A delivery robot's sliding bumper works a small lever switch on each side, and this part holds one such switch under the frame so that its switching point can be set. Take the rearmost of two M5 threads in the frame as datum; the other is 15 mm ahead. The switch is 6.4 mm thick, with two holes for M2 screws 9.5 mm apart across the robot, centred on the line of the threads and nominally 20.4 mm behind the datum, and must be adjustable by 2 mm either way, from below. Its lever is 3.6 mm wide, central in its thickness, and is pressed by a rib on the bumper that has its full reach only from 6.7 mm below the frame downward. The frame is a strip 19 mm wide here, beside a wheel opening whose edge is 8 mm from the line of the threads. The lever's force is slight, as a bump releases it. We need 2,000 a year, for indoor use.

The switch has to slide, stay square and sit at the right depth. A flat bar does all three. It is 16 mm wide, inside the 19 mm strip, and about 50 mm long.

Thickness settles the depth. With 6 mm of plate the lever's upper edge lies 6 + 1.4 = 7.4 mm below the frame, where the rib has its full reach. A 3 mm plate would put it at 4.4 mm, on the rib's lead-in. The same 6 mm gives the M2 threads three diameters of length.

Two slots, 5.5 mm wide and 9.5 mm long, take the M5 screws and give 2 mm of travel each way. Two screws in line keep the plate from turning while it is set. The slots leave 5.5 mm of steel between them.

Laser-cut S235, drilled and tapped M2 and zinc plated, needs no bending and no tooling. The M2 core holes, 1.6 mm across, are too fine for the laser in 6 mm plate, so they are drilled. The plate is symmetrical, so one pattern serves both sides.

CAD program (build123d, mm):

```python
"""Switch plate."""

import math
from functools import cache
from build123d import *

THIN_WALL = 2.5
HEAVY_PLATE = 6
CLEAR = {2: 2.4, 3: 3.4, 4: 4.5, 5: 5.5, 6: 6.6, 8: 9}  # clearance holes by thread
BUMPER_STROKE = 10
GUIDE_D = 8
SWITCH_HOLES = 9.5
LEVER_HINGE = (-8.6, 7.6)
LEVER_L = 16
LEVER_HELD = 2
SWITCH_PLATE_W = 16
SWITCH_SET = 2
SET_SCREW_Y = (-52, -67)
RAMP_L = 6
TOWER_L = GUIDE_D + BUMPER_STROKE + 1 + 2 * THIN_WALL
TOWER_BACK = GUIDE_D / 2 + THIN_WALL
SWITCH_Y = TOWER_BACK - TOWER_L - RAMP_L + 0.1 - LEVER_HINGE[1] - LEVER_L * math.sin(math.radians(LEVER_HELD))
SIDES = (-1, 1)


def pair(x, y):
    return [(s * x, y) for s in SIDES]


def holes(*groups):
    """Circles from (diameter, places) pairs; a tapped hole has its thread's major diameter."""
    with BuildSketch() as pattern:
        for d, places in groups:
            with Locations(*places):
                Circle(d / 2)
    return pattern.sketch


@cache
def make_switch_plate():
    """Carries a bumper switch, and slides on two screws under the chassis. With the bumper held in by a 0.8 feeler,
    it is slid back until the switch clicks, and locked: so neither the switch's scatter nor the moulding's counts.
    The datum, the rear M5 thread, is at x = 0, y = -52, and -y is ahead; z = 0 is the underside, on which the switch sits."""
    back, front = SWITCH_Y + 5, SET_SCREW_Y[-1] - 10
    with BuildPart() as plate:
        with BuildSketch():
            with Locations((0, back)):
                RectangleRounded(SWITCH_PLATE_W, back - front, 2, align=(Align.CENTER, Align.MAX))
            with Locations(*[(0, y) for y in SET_SCREW_Y]):
                SlotCenterToCenter(2 * SWITCH_SET, CLEAR[5], rotation=90, mode=Mode.SUBTRACT)
            add(holes((2, pair(SWITCH_HOLES / 2, SWITCH_Y))), mode=Mode.SUBTRACT)
        extrude(amount=HEAVY_PLATE)
    return plate.part


result = make_switch_plate()
```
